This small gear sits on the plain 2.0 mm shaft of a toy motor, without a flat or a key, and carries the robot's whole drive: 2.3 mN·m when stalled, 5,500 rpm running free. Heights count from the motor's front face. The motor's bearing boss ends at 1.6 mm and the shaft, with a 0.2 mm chamfer, at 7.6 mm. The gear drives a 31-tooth crown wheel whose axis crosses the motor's at 13.7 mm, and whose teeth lie between 5.2 and 6 mm. The crown's disc is 3.05 mm to one side of the motor axis, and another wheel lies 3.3 mm to the other side. The crown's own hub comes down to 10 mm. Greased, indoors; 100,000 a year.

With no flat on the shaft, grip alone has to drive, so the bore is 1.95 mm and held between 1.91 and 1.975. At its loosest it is still 0.025 mm tight. That presses with about 14 MPa, and over the 3.5 mm between the bore's lead-in and the shaft's chamfer, with friction of 0.15, it holds some 46 N·mm, about twenty times the stall torque. The margin is there because acetal relaxes. At the tightest limit the bore stretches by nearly 5%, and that end needs a cracking test.

Nine teeth of module 0.5 give a large first reduction. Shifted outward by 0.3 module, they keep 0.8 mm of wall between bore and roots. Their tips reach a radius of 2.9 mm, just inside the crown's disc and the wheel opposite.

The gear is 5 mm long, far more than the crown's 0.8 mm of teeth, because the shaft needs the length. The last 1 mm is closed. It stops the shaft when the gear is pressed on, and gives the mould a central gate.

CAD program (FreeCAD, mm):

```python
"""Motor pinion. Its open end is z = 0, and sits 3.6 mm above the motor's front face."""

from math import acos, cos, degrees, pi, radians, sin, tan

import FreeCAD as App
import Part
from FreeCAD import Vector

LEAD_IN = 0.3
PRESS = 0.05
MODULE, PRESSURE_ANGLE, ROOT_ROUND, BACKLASH = 0.5, 20, 0.27, 0.1
MOTOR_FORM = (0.3, 0.95, 1.25)
MOTOR_TEETH = 9
PINION_H = 5
PINION_CAP = 1
MOTOR_SHAFT = 2


def polar(radius, angle):
    return Vector(radius * cos(radians(angle)), radius * sin(radians(angle)), 0)


def involute(angle):
    return tan(angle) - angle


def tooth_angle(teeth, shift, radius):
    """Half the angle that an involute tooth takes up at this radius."""
    pressure = radians(PRESSURE_ANGLE)
    pitch_radius = MODULE * teeth / 2
    thickness = MODULE * (pi / 2 + 2 * shift * tan(pressure)) - BACKLASH / 2
    there = acos(min(pitch_radius * cos(pressure) / radius, 1))
    return degrees(thickness / 2 / pitch_radius + involute(pressure) - involute(there))


def gear_outline(teeth, form):
    """A spur gear with one tooth on +x."""
    shift, addendum, dedendum = form
    pitch_radius = MODULE * teeth / 2
    tip, root = pitch_radius + MODULE * (addendum + shift), pitch_radius - MODULE * (dedendum - shift)
    heel = root + MODULE * ROOT_ROUND
    foot = max(heel, pitch_radius * cos(radians(PRESSURE_ANGLE)))
    flank = [(r, tooth_angle(teeth, shift, r)) for r in (foot, (3 * foot + 2 * tip) / 5, tip)]
    step, half = 360 / teeth, flank[0][1]
    outline = []
    for middle in (k * step for k in range(teeth)):
        for side in (-1, 1):
            outline.append(Part.Arc(*(polar(r, middle + side * a) for r, a in flank)))
            if foot > heel:
                outline.append(Part.LineSegment(polar(heel, middle + side * half), polar(foot, middle + side * half)))
        outline.append(Part.LineSegment(polar(tip, middle - flank[-1][1]), polar(tip, middle + flank[-1][1])))
        outline.append(Part.Arc(polar(heel, middle + half), polar(root, middle + step / 2), polar(heel, middle + step - half)))
    edges = Part.sortEdges([curve.toShape() for curve in outline])[0]
    return Part.Face(Part.Wire(edges))


def bore(diameter, length):
    """A bore with a lead-in at z = 0."""
    radius = diameter / 2
    profile = Part.makePolygon([
        Vector(0, 0, 0),
        Vector(radius + LEAD_IN, 0, 0),
        Vector(radius, 0, LEAD_IN),
        Vector(radius, 0, length),
        Vector(0, 0, length),
        Vector(0, 0, 0),
    ])
    return Part.Face(profile).revolve(Vector(0, 0, 0), Vector(0, 0, 1), 360)


pinion = gear_outline(MOTOR_TEETH, MOTOR_FORM).extrude(Vector(0, 0, PINION_H))
pinion = pinion.cut(bore(MOTOR_SHAFT - PRESS, PINION_H - PINION_CAP))

result = pinion
Part.show(result)
```
